- The shaft on which a prosthetic knee bends, 0 to 120°, some 5,000 times a day.
- Datum: middle of the knee, distances along the axis.
- Fixed in two aluminium cheeks, bored 12 mm, inner faces at ±24.15 mm and outer faces at ±34 mm.
- The cheeks' outer faces are countersunk at 90° for M8 × 12 countersunk screws, which must end flush and draw on the cheeks.
- The moving knee head runs on two dry composite bushes, 12 mm bore and 12 mm long, centred at ±14.35 mm.
- Load: up to 9.8 kN across the axis, shared by both bushes.
- Rain and sweat, no regreasing.
- 300 a year.

Dry bushes last only on a hard, smooth journal, and sweat rules out plain steel. So I take 420 stainless, turned, hardened to about 48 HRC and ground to 11.98 mm for running play.

Each side carries 4.9 kN about 12.5 mm from the middle of its cheek's bearing, or 61 N m. On a section modulus of 169 mm³ that is about 360 MPa, well inside what the hardened steel takes.

The axle is 60 mm long, so its ends stop 4 mm inside the cheeks' outer faces and the screw heads seat on the cheeks, not on the axle. A 10 mm countersink in each end clears the cone of the head by 0.1 mm on the diameter. The M8 threads are 10.5 mm deep in 14 mm holes, which end 16 mm from the middle, outside the stretch where the bending is greatest. Small chamfers at the ends lead it through the bushes.

CAD program (build123d, mm):

```python
"""Knee axle."""

from build123d import *

COARSE = {3: 0.5, 4: 0.7, 5: 0.8, 6: 1, 8: 1.25, 10: 1.5}  # ISO metric pitches
SUNK = {d: 2.24 * d for d in COARSE}  # countersinks for ISO 10642
JOURNAL_UNDER = 0.02  # the journal is ground this much under its nominal size, to f7
AXLE_D = 12
AXLE_L = 60
AXLE_SCREW = 8
AXLE_HOLE, AXLE_LEAD = (10.5, 14), 0.4  # tapped and drilled depth
FRAME_W = 68
MAX = (Align.CENTER, Align.CENTER, Align.MAX)


def core_d(d, pitch=None):
    """The tapping drill."""
    return round(d - (pitch or COARSE[d]) + 0.01, 1)


def tapped(d, depth, drilled, pitch=None):
    """The room of a blind tapped hole that goes down from z = 0."""
    with BuildPart() as hole:
        Cylinder(d / 2, depth, align=MAX)
        Cylinder(core_d(d, pitch) / 2, drilled, align=MAX)
    return hole.part


def facing(at, way):
    """The place whose z points that way."""
    return Plane(at, z_dir=way).location


def axle_sink(screw, length, span):
    """Countersink in an axle's end: its screws seat on the cheeks' outer faces, span apart."""
    return SUNK[screw] - (span - length) + 0.1


def axle(d, length, screw, hole, span):
    with BuildPart() as part:
        Cylinder((d - JOURNAL_UNDER) / 2, length)
        chamfer(part.edges().filter_by(GeomType.CIRCLE), AXLE_LEAD)
        for end in (1, -1):
            with Locations(facing((0, 0, end * length / 2), (0, 0, end))):
                add(tapped(screw, *hole), mode=Mode.SUBTRACT)
                CounterSinkHole(screw / 2, axle_sink(screw, length, span) / 2, 3, 90)
    return part.part


KNEE_AXLE = (AXLE_D, AXLE_L, AXLE_SCREW, AXLE_HOLE, FRAME_W)

result = axle(*KNEE_AXLE)
```
